- Guides two hand-pulled safety pins under a satellite's frame and holds the two switches that they press.
- Datum: the outer face, midway between the pins; x inward, y across, z up.
- Pins: 2.5 mm, at y ±4.2, reaching x 21.3. Each carries a 3 mm sleeve that must stop at the face.
- Frame above: a seat at z 2.2, 27.1 wide and 6.5 deep, with M2.5 threads at x 3.25, y ±9.5. Further in, it is open up to z 8.2.
- Two M4 ball plungers come down through the frame at x 3.25, y ±4.2. Their 2.5 mm balls press on the pins with 4 to 9 N.
- A solar panel lies below, at z -2.1.
- Switches: 8.2 × 5.5 × 2.7 mm, two M1.6 screws 4 mm apart, levers lifted by the pins' noses.
- Pulls may slant. Five a year.

With only 4.3 mm between frame and panel, the body is a 4 mm plate, from z -1.8 to 2.2. Its flange, 27 mm wide, fills the frame's seat and takes two countersunk screws from below. A narrower guide, 14.4 mm wide, runs on to x 12, so a slanting pull is held over a long bore.

The pin bores are 2.6 mm. Their 0.3 mm chamfered mouths seat the sleeves. Stepped holes from above let each ball through and give its plunger's body a floor to be screwed down to, which sets the preload.

Behind the flange a fin rises into the frame's opening. It is 8.4 - 2.7 = 5.7 mm thick, so a switch screwed to each side sits centred over its pin.

Everything is milled from 6061-T6, which at five a year needs no tooling, and then anodised.

CAD program (CadQuery, mm):

```python
"""Safety block. Origin on the outer face between the pins; here x runs outward, so the block lies at negative x."""

import math
import cadquery as cq

M1_6, M2_5, M4 = 1.6, 2.5, 4
CLEAR = {M2_5: 2.7, M4: 4.2}
SINK_D = 5.6  # ISO 10642 M2.5
SWITCH_T = 2.7
SWITCH_HOLE_PITCH = 4
LEVER_HINGE = (-3.3, 4.5)
LEVER_T = 0.2
LEVER_PRESSED = 4
SAFETY_PITCH = 8.4
PIN_D, PIN_BORE, PIN_IN, PIN_NOSE = 2.5, 2.6, 21, 1
PIN_LEAD_IN = 0.3  # the sleeve's chamfer seats in it
DETENT_DEEP = 0.25
DETENT_PRELOAD = 0.1
BALL_PLUNGER_S = 0.8  # stroke; the nose stands out as far
DETENT_SEAT = PIN_D / 2 - DETENT_DEEP + BALL_PLUNGER_S - DETENT_PRELOAD  # the ball plunger is screwed through the frame down onto this
BALL_HOLE = 2.6
BLOCK_BELOW, BLOCK_FLANGE, BLOCK_TOP = 1.8, 2.2, 8  # safety block, from the pins' plane
FLANGE_L, FLANGE_W, BLOCK_SCREW_X, BLOCK_SCREW_Y = 6.5, 27, -3.25, 9.5
DETENT_X = BLOCK_SCREW_X
GUIDE_TO, GUIDE_W = -12, 14.4
FIN_FROM, FIN_TO, FIN_W = -6.7, -21, SAFETY_PITCH - SWITCH_T
FIN_UNDER = 1.5  # 3.6 clear of the floor panel
SAFETY_HINGE_X = -13.2
cos, tan = (lambda a, f=f: f(math.radians(a)) for f in (math.cos, math.tan))
PIN_Y = (-SAFETY_PITCH / 2, SAFETY_PITCH / 2)
lever_rise = lambda run: run * tan(LEVER_PRESSED) + LEVER_T / 2 / cos(LEVER_PRESSED)
SAFETY_SWITCH = (SAFETY_HINGE_X + LEVER_HINGE[0], PIN_D / 2 + lever_rise(SAFETY_HINGE_X + PIN_LEAD_IN + PIN_IN - PIN_NOSE) + LEVER_HINGE[1])  # x, z on the block
switch_holes = lambda at: [(round(at[0] + s * SWITCH_HOLE_PITCH / 2, 2), round(at[1], 2)) for s in (-1, 1)]

BLOCK_OUTLINE = [(0, FLANGE_W / 2), (-FLANGE_L, FLANGE_W / 2), (-FLANGE_L, GUIDE_W / 2), (GUIDE_TO, GUIDE_W / 2)]
BLOCK_OUTLINE += [(x, -y) for x, y in BLOCK_OUTLINE[::-1]]

# the fin carries both switches
fin = cq.Workplane("XY", origin=(FIN_TO, 0, FIN_UNDER)).box(
    FIN_FROM - FIN_TO, FIN_W, BLOCK_TOP - FIN_UNDER, centered=(False, True, False)
)

block = (
    cq.Workplane("XY", origin=(0, 0, -BLOCK_BELOW))
    .polyline(BLOCK_OUTLINE)
    .close()
    .extrude(BLOCK_BELOW + BLOCK_FLANGE)
    .union(fin)
    # pin bores with their lead-in
    .copyWorkplane(cq.Workplane("YZ"))
    .pushPoints([(y, 0) for y in PIN_Y])
    .cskHole(PIN_BORE, PIN_BORE + 2 * PIN_LEAD_IN, 90)
    # ball plungers
    .copyWorkplane(cq.Workplane("XY", origin=(0, 0, BLOCK_FLANGE)))
    .pushPoints([(DETENT_X, y) for y in PIN_Y])
    .cboreHole(BALL_HOLE, CLEAR[M4], BLOCK_FLANGE - DETENT_SEAT, depth=BLOCK_FLANGE)
    # switch screws, across the fin
    .copyWorkplane(cq.Workplane("XZ", origin=(0, -FIN_W / 2, 0)))
    .pushPoints(switch_holes(SAFETY_SWITCH))
    .hole(M1_6)
    # block screws, sunk from below
    .copyWorkplane(cq.Workplane("XY", origin=(0, 0, -BLOCK_BELOW)).workplane(invert=True))
    .pushPoints([(BLOCK_SCREW_X, s * BLOCK_SCREW_Y) for s in (-1, 1)])
    .cskHole(CLEAR[M2_5], SINK_D, 90)
)

result = block
```
